Inside the height slide of a roller head, two springs push this block up against a micrometer, and it carries the slide's front plate with it over 25 mm of travel; 12 are needed a year. Seen from the micrometer's axis, the plate's inner face is 9 mm in front with two M4 screws 10 mm to each side, the springs stand 10 mm to each side and 1.5 mm in front, and the pocket's floor is 6 mm behind. The pocket is 41 mm wide and 37 mm high with 3.5 mm corners, and its ends must stop the travel; below it each spring, 11.3 mm inside and 240 mm long when free, runs in a closed way. The springs give up to 69 N, the micrometer presses back with up to 53 N, and its tip meets a hardened 6 mm pin.

The springs are far too slender to stand alone, and where the raised block opens the pocket below it nothing else would hold them. The block therefore carries two spigots, 10.5 mm in diameter and 25 mm long. At the top of the travel their tips still reach the mouth of the closed ways.

Block and spigots are milled from one piece of 6061-T6. The body is 34 x 14 x 12 mm. Its 12 mm height plus 25 mm of travel fills the 37 mm pocket, so the pocket's ends are the stops. The 34 mm width keeps its square corners out of the pocket's rounded ones, and 1 mm stays free at the floor.

A 5.98 mm hole holds the hardened pin by a press fit, since the micrometer's tip would dent aluminium. Two M4 threads pass through the body for the plate's screws.

The model, in build123d:

```python
"""Thrust block.

X runs to the front from 10 mm behind the micrometer's axis, Y to the side from that axis, and Z up from the body's underside.
"""

import math
from dataclasses import dataclass
from build123d import *

PX = (1, 0, 0)
PY = (0, 1, 0)
PZ = (0, 0, 1)
NZ = (0, 0, -1)
SIDES = (-1, 1)
PITCH = {2: 0.4, 3: 0.5, 4: 0.7, 5: 0.8, 6: 1, 8: 1.25, 12: 1.5}
TAP_DRILL = {2: 1.6, 3: 2.5, 4: 3.3, 5: 4.2, 6: 5, 8: 6.8, 12: 10.5}
DRILL_POINT = 118
LEAD_IN = 0.5
SLIDE_GAP = 1
FINE = 25
GUIDE_H = 8
GUIDE_SEAT = 10
LAND_T = GUIDE_SEAT + GUIDE_H
SPRING_Y = 10
SPRING_X = 11.5
SPRING_FLOOR = 4
SPIGOT_D = 10.5
SPIGOT_LEAD_IN = 1
UPPER_SPIGOT_L = FINE
SPRINGS = [(SPRING_X, side * SPRING_Y, 0) for side in SIDES]
THRUST_W = 34
THRUST_H = 12
THRUST_Z = 17
ANVIL_D = 6
MIC_X = 10


@dataclass(frozen=True)
class Holes:
    """Like holes in the face that looks along `face`. depth is that of the full diameter.

    end is "through" the wall, a drill's "point", a "flat" floor, or "cross" on the axis of a bore.
    """

    name: str
    face: tuple
    points: list
    d: float
    depth: float
    end: str = "through"
    tap: int = 0
    tap_depth: float = 0
    counterbore: tuple = ()
    mouth: float = 0
    far_mouth: bool = False
    fit: bool = False


def tapped(name, face, points, size, depth, end="point"):
    return Holes(name, face, points, TAP_DRILL[size], depth + 3 * PITCH[size] * (end == "point"), end, size, depth)


def drill_point(d):
    return d / 2 / math.tan(math.radians(DRILL_POINT / 2))


def by_name(*patterns):
    return {h.name: h for h in patterns}


def facing(way, point, x_dir=None):
    """The place at that point whose z axis looks that way."""
    return Plane(point, x_dir=x_dir or (PX if way[0] == 0 else PY), z_dir=way).location


def turned(profile):
    """A solid of revolution about z, from (radius, z) corners."""
    with BuildPart() as solid:
        with BuildSketch(Plane.XZ):
            Polygon(*profile, align=None)
        revolve(axis=Axis.Z)
    return solid.part


def drill(patterns):
    """Cuts the patterns into the piece that is being built. Threads stand at their major diameter."""
    for h in patterns.values():
        r, top = h.d / 2, (h.tap or h.d) / 2
        side = [(top, 0)]
        if h.counterbore:
            side = [(h.counterbore[0] / 2, 0), (h.counterbore[0] / 2, -h.counterbore[1]), (top, -h.counterbore[1])]
        elif h.mouth:
            side = [(h.mouth / 2, 0), (top, top - h.mouth / 2)]
        if h.tap and h.tap_depth < h.depth:
            side += [(top, -h.tap_depth), (r, -h.tap_depth), (r, -h.depth)]
        elif h.far_mouth:
            side += [(top, LEAD_IN - h.depth), (top + LEAD_IN, -h.depth)]
        else:
            side += [(top, -h.depth)]
        cutter = turned([(0, 0), *side, (0, -h.depth - drill_point(h.d) * (h.end == "point"))])
        with Locations(*[facing(h.face, p) for p in h.points]):
            add(cutter, mode=Mode.SUBTRACT)


def slab(x, y, z, mode=Mode.ADD):
    """A box between the limits x, y and z."""
    with Locations((min(x), min(y), min(z))):
        Box(abs(x[1] - x[0]), abs(y[1] - y[0]), abs(z[1] - z[0]), align=Align.MIN, mode=mode)


def span(size, middle=0):
    return (middle - size / 2, middle + size / 2)


THRUST_SCREWS = [(side * SPRING_Y, THRUST_Z + THRUST_H / 2) for side in SIDES]
THRUST_X = (SPRING_FLOOR + SLIDE_GAP, LAND_T + SLIDE_GAP)
THRUST_HOLES = by_name(
    Holes("anvil", PZ, [(MIC_X, 0, THRUST_H)], ANVIL_D - 0.02, THRUST_H, mouth=ANVIL_D + 2 * LEAD_IN, fit=True),
    tapped("plate screws", PX, [(THRUST_X[1], y, THRUST_H / 2) for y, _ in THRUST_SCREWS], 4, THRUST_X[1] - THRUST_X[0], "through"),
)


def spigots(way, length):
    """Adds one for each spring to the piece that is being built."""
    r = SPIGOT_D / 2
    spigot = turned([(0, 0), (r, 0), (r, length - SPIGOT_LEAD_IN), (r - SPIGOT_LEAD_IN, length), (0, length)])
    with Locations(*[facing(way, p) for p in SPRINGS]):
        add(spigot)


with BuildPart() as block:
    slab(THRUST_X, span(THRUST_W), (0, THRUST_H))
    spigots(NZ, UPPER_SPIGOT_L)
    drill(THRUST_HOLES)

result = block.part
```
